Inside a tow tractor's oil-filled gear case, this part carries the differential's bevel gears and turns with the final gear wheel. Peak torque is 330 N·m at walking speed.

Datum: the point where the bevel gears' axes cross; distances along the axle.
- The gear wheel closes one side at −21 mm. It has a 96.03 mm recess, 2 mm deep, and four 9 mm holes at ±16 and ±36 mm. Its M8 × 35 screws pass 22 mm of wheel.
- Two planet gears turn on a 12 mm cross pin, 92 mm long. Near one end it has a groove 6.8 mm wide and 9 mm in diameter, its middle 38 mm from the axle. Their thrust washers end 28.1 mm from the axle.
- Two side gears, about 51 mm over the teeth, have washers ending at ±21 mm and hubs, 30 mm in diameter, ending at ±30 mm. Half shafts of 25 mm pass through.
- A 6007 bearing, 35 mm bore, sits from 35 to 49 mm.
- The housing leaves 104 mm of diameter. Oil stands 20 mm below the axle.

The pin must be held but removable. Make 80 a year.

All gears must go in from one side, so the case is a cup and the gear wheel is its lid. It is turned from C45 bar, 96 mm in diameter to fit the wheel's recess, with the 35 mm bearing journal in the same piece. 

A milled pocket, 56.2 × 54 mm with 10 mm corners, backs the planets' washers and clears the side gears. Beside it 19.9 mm of wall holds each end of the pin, at about 34 MPa even where a locking groove shortens the contact.

Four M8 threads, 17 mm deep, join the wheel. Peak torque asks 330 / 0.0394 = 8.4 kN of friction there. Four screws at 16 kN, with 0.15 friction on degreased faces, give 9.6 kN.

An M6 set screw, put in from the open face 38 mm off the axle, secures the pin, and the wheel then covers it. Two 20 mm windows dip into the oil at each turn.

CAD program (build123d, mm):

```python
"""Differential case. z runs along the axle, and the bevel gears' axes cross at z = 31. Two windows dip into the oil at each turn."""

import math
from build123d import *

PITCH = {3: 0.5, 4: 0.7, 5: 0.8, 6: 1, 8: 1.25, 10: 1.5}
LEAD_IN = 0.5
TIGHT = 0.011  # k5 seat under a bearing's turning ring
BELL_FLOOR = 66
SIDE_BACK = 20
THRUST_T = 1
DIFF_D = 96
DIFF_Z = 10
DIFF_L = 51
DIFF_POCKET = (56.2, 54)
DIFF_POCKET_R = 10
SIDE_HUB = 30
CROSS_PIN_D = 12
PIN_SCREW_X = 38
DIFF_CENTRE = DIFF_Z + THRUST_T + SIDE_BACK
OIL_WINDOW_D = 20
OIL_WINDOW_Z = DIFF_CENTRE + 5
DIFF_SCREWS = [(x, y) for x in (-16, 16) for y in (-36, 36)]
DIFF_TAP = 17


def stepped(start, steps, bore=False, cones=()):
    """(radius, z) along a shaft or bore from its steps (diameter, end), with a lead-in on each edge that stands out; the steps at the heights in cones slope at 45 degrees."""
    sizes = [None, *(d for d, _ in steps), None]
    way, points = (1 if bore else -1), []
    for (d, end), before, after in zip(steps, sizes, sizes[2:]):
        for z, beside, inward in ((start, before, 1), (end, after, -1)):
            proud = beside is None or way * (beside - d) > 4 * LEAD_IN
            edge = [(d / 2, z + inward * abs(beside - d) / 2)] if z in cones else [(d / 2 + way * LEAD_IN, z), (d / 2, z + inward * LEAD_IN)]
            points += edge[::inward] if proud else [(d / 2, z)]
        start = end
    return points


def half_section(outside, inside=None):
    """Half the section of a turned piece about z."""
    inside = inside or [(0, outside[0][1]), (0, outside[-1][1])]
    with BuildSketch(Plane.XZ) as section:
        Polygon(*outside, *inside[::-1], align=None)
    return section.sketch


def through(points, d, plane=Plane.XY, depth=None):
    """Holes square to a plane, right through or to a depth on both sides of it."""
    with Locations(*[plane.location * Pos(*p) for p in points]):
        Cylinder(d / 2, 2 * (depth or 1000), mode=Mode.SUBTRACT)


def drill_point(d):
    return d / 2 / math.tan(math.radians(59))


def tap_drill(size):
    return round(size - PITCH[size] + 0.001, 1)


def tapped(points, size, depth, plane):
    """Blind tapped holes into the face that the plane lies on; the core hole goes three pitches deeper."""
    core, floor = tap_drill(size) / 2, -depth - 3 * PITCH[size]
    cutter = half_section([(core, floor), (core, -depth), (size / 2, -depth), (size / 2, 0)], [(0, floor - drill_point(2 * core)), (0, 0)])
    hole = Solid.revolve(cutter.face(), 360, Axis.Z)
    with Locations(*[plane.location * Pos(*p) for p in points]):
        add(hole, mode=Mode.SUBTRACT)


def under(z):
    """The underside at height z, with x and y kept for points that are symmetric about x."""
    return Plane((0, 0, z), x_dir=(1, 0, 0), z_dir=(0, 0, -1))


DIFF_FLOOR = 2 * DIFF_CENTRE - DIFF_Z
DIFF_CASE = (stepped(DIFF_Z, [(DIFF_D, DIFF_Z + DIFF_L), (43, BELL_FLOOR), (35 + TIGHT, BELL_FLOOR + 14)]),
             stepped(DIFF_Z, [(48, DIFF_FLOOR), (SIDE_HUB + 0.1, DIFF_FLOOR + 11), (25.4, BELL_FLOOR + 14)], bore=True))

with BuildPart() as case:
    revolve(half_section(*DIFF_CASE), Axis.Z)
    with BuildSketch(Plane.XY.offset(DIFF_Z)):
        RectangleRounded(*DIFF_POCKET, DIFF_POCKET_R)
    extrude(amount=DIFF_FLOOR - DIFF_Z, mode=Mode.SUBTRACT)
    through([(0, DIFF_CENTRE)], CROSS_PIN_D, Plane.YZ)
    through([(0, OIL_WINDOW_Z)], OIL_WINDOW_D, Plane.XZ)
    through([(PIN_SCREW_X, 0)], 6, Plane.XY.offset(DIFF_Z), DIFF_CENTRE - DIFF_Z)
    tapped(DIFF_SCREWS, 8, DIFF_TAP, under(DIFF_Z))

result = case.part
```
